- Job: tie the front and rear arms on one side of a quadcopter together, so that motor torque can't swing them in plan.
- Datum: the frame's centre, x outward, y fore and aft.
- Neighbours: the flat undersides of two arms, both in one plane and 7 mm thick. Each has two 3.2 mm holes for M3 screws: at x 122.4, y ±94.1, and at x 128.9, y ±98.7.
- Access: the screws are driven from above with one key. Nobody can hold anything underneath.
- Load: 0.6 N m of motor torque on each arm, taken 110 mm from the arm's root, gives 5.5 N of push or pull along the part.
- Room: the floor is 8 mm below the arms.
- It lies in the propellers' downwash, outdoors.
- 4,000 a year.

The force is small, so the part can be light and narrow, as the downwash also wants. I rout it from 2 mm carbon and epoxy plate. The middle is a strip 9.5 mm wide. As a strut 188 mm long it buckles only near 100 N, against 5.5 N.

The screws need threads that nobody has to hold, and 2 mm of laminate can't carry them. Each of the four holes is therefore 4.2 mm, for an M3 broaching nut pressed in from below. Such a nut can split the laminate near an edge, so every hole's centre keeps at least 4.4 mm from the outline and from the slots.

That makes the ends wider than the strip. A tapered slot behind each pair of holes takes back some of the mass. Its corners have a 1.1 mm radius, which a 2 mm cutter can follow.

The part in CadQuery (millimetres):

```python
"""Side brace."""

import math
import cadquery as cq

PRESS_NUT_HOLE = 4.2
INSIDE_R = 1.1  # least inside corner of the routed plates
BRACE_T = 2
MOTOR_X, MOTOR_Y, ARM_ANGLE = 168, 137, 35
BRACE_BOLTS = [(-54, -9), (-62, -9)]
BRACE_END = [(126.3, 36, 200), (134.5, 108.3, 2.5), (116.8, 96, 5)]
BRACE_SLOT = [(126, 71.5, INSIDE_R), (128.4, 71.5, INSIDE_R), (130.7, 94.5, INSIDE_R), (126, 91.3, INSIDE_R)]


def on_arm(u, v=0):
    """A place on the rear left arm, in the frame's plan."""
    c, s = math.cos(math.radians(ARM_ANGLE)), math.sin(math.radians(ARM_ANGLE))
    return MOTOR_X + u * c - v * s, MOTOR_Y + u * s + v * c


def profile(corners, thickness):
    """A polygon with a radius at each corner, extruded."""
    body = cq.Workplane("XY").polyline([c[:2] for c in corners]).close().extrude(thickness)
    for x, y, radius in corners:
        corner = cq.selectors.NearestToPointSelector((x, y, thickness / 2))
        body = body.edges("|Z").edges(corner).fillet(radius)
    return body


brace = profile(BRACE_END + [(x, -y, r) for x, y, r in BRACE_END[::-1]], BRACE_T)
for end in (1, -1):
    brace = brace.cut(profile([(x, end * y, r) for x, y, r in BRACE_SLOT], BRACE_T))

bolts = [on_arm(*bolt) for bolt in BRACE_BOLTS]
brace = (
    brace.faces(">Z")
    .workplane(origin=(0, 0, 0))
    .pushPoints([(x, end * y) for end in (1, -1) for x, y in bolts])
    .hole(PRESS_NUT_HOLE)
)

result = brace
```
